Background: a friction brake on a crane's pivot is set by a screw that pushes on a coil spring. This part goes between them, so that the screw's tip doesn't bear on the coil.
- Bore it slides in: 15 mm across, 40 mm deep from its mouth.
- Ahead of it in the bore: a pad that fills the first 9 mm, then the spring, 22 mm long as fitted and 27 mm free.
- Spring: 14.2 mm outside, 2.8 mm wire, closed ends, 530 N as fitted. It should stay central on this part.
- Screw: M8, on the bore's axis, turned while under load.
- Backing the screw off must free the spring completely within the bore.
- Dry, indoors, some brake dust.
- Yearly need: 240.

This is a small round piece under plain compression, so it is turned from free-cutting bar, parted off and zinc plated.

The disc is 14.8 mm across, which leaves 0.2 mm in the bore, so it slides. The bore doesn't keep it square: between its 0.5 mm bevels the rim is 2 mm long, and √(14.8² + 2²) = 14.93 mm still passes in 15 mm. The spring's closed end does that, as it presses on the disc all round the screw's tip. The disc covers the spring's whole end coil. An 8 mm nose, 3 mm long, enters the spring. The coil's inside is 14.2 − 5.6 = 8.6 mm, so the nose has 0.3 mm all round and keeps the spring central.

The disc is 3 mm thick. Pad and spring use 31 mm of the bore, so the disc ends at 34 mm and has 6 mm to go back. The spring needs 5 mm to come free. The back is flat, and the screw's tip turns on it.

The part in FreeCAD (millimetres):

```python
"""Spring seat."""

import FreeCAD as App
import Part
from FreeCAD import Vector

BRAKE_BORE = 15
SEAT_L = 3
PLUNGER_D = BRAKE_BORE - 0.2
BRAKE_SPRING = {"wire": 2.8, "outer": 14.2, "active_coils": 4, "free_length": 27, "fitted_length": 22}

bevel = 0.5

nose = BRAKE_SPRING["outer"] / 2 - BRAKE_SPRING["wire"] - 0.3
seat = Part.makeCylinder(PLUNGER_D / 2, SEAT_L)
seat = seat.fuse(Part.makeCylinder(nose, 3, Vector(0, 0, -3))).removeSplitter()

# square outer corners broken by bevel: both rims of the seat and the tip of the nose
corners = [
    e for e in seat.Edges
    if isinstance(e.Curve, Part.Circle)
    and (e.Curve.Radius > nose + 0.01 or e.Curve.Center.z < -2.99)
]
seat = seat.makeChamfer(bevel, corners)

result = seat
Part.show(result)
```
